- The moving contact of one pole in a switch for 30 A at 480 V. It swings 40° about a pivot, which is the datum.
- Pivot: a 6.35 mm pin. A spring presses the blade sideways with 40 N against a fixed copper ear, 18 mm round, and the current crosses there.
- Jaw: two sprung leaves, set for a contact 2.28 mm thick, grip it between 38 and 52 mm from the pivot.
- Crossbar: moves the blade through a slot 4.7 mm wide and 12.15 mm deep, its corners rounded to 1.2 mm, 14.9 to 18.1 mm from the pivot.
- Arc plates: the free end sweeps through notches 5.5 mm wide whose bottoms lie 54.7 mm from the pivot.
- Worst load: the jaw has welded, and the crossbar lifts with 10.3 N·m / 16.5 mm = 620 N.
- Contact grease is applied at assembly. 9,000 a year.

A flat copper bar is enough here, because the jaw and the pivot's spring supply the contact pressure. It is blanked from 2.28 mm ETP strip and silver plated, since current crosses sliding faces at both ends.

The bar is 12 mm deep, which gives 27 mm² and 1.1 A/mm². Around the 6.55 mm pivot hole it widens to an 18 mm eye. This keeps (18 − 6.55) × 2.28 = 26 mm² beside the hole and covers the whole face of the ear.

The free end is round and reaches 52 mm, the full width of the jaw, with 2.7 mm left to the bottoms of the notches. In the crossbar's slot it has 0.15 mm of play up and down, so it follows closely. Sideways its square edges meet the slot's rounded corners after 0.4 mm to either side, so the jaw can centre it only within that.

With a welded jaw the bar bends as a beam: 620 × 16.5 × 28.5 / 45 / 54.7 = 118 MPa. Annealed copper would yield at that, so the strip must be hard rolled.

CAD program (OpenSCAD, mm):

```openscad
// Blade. It points to -x from its pivot.

$fn = 96;

WAVE_SPRING = 2;
PLAY = 0.2;
PIVOT_EYE = 9;
BLADE_L = 52;
BLADE_W = 12;
BLADE_T = 2.28;
PIVOT_RIVET_STEPS = [[6.35, BLADE_T + WAVE_SPRING], [11.112, 1.5]];

module blade() {
    rotate([90, 0, 0])
        linear_extrude(BLADE_T, center = true)
            difference() {
                union() {
                    hull() {
                        translate([BLADE_W / 2 - BLADE_L, 0]) circle(d = BLADE_W);
                        circle(d = BLADE_W);
                    }
                    circle(PIVOT_EYE);
                }
                circle(d = PIVOT_RIVET_STEPS[0][0] + PLAY);
            }
}

blade();
```
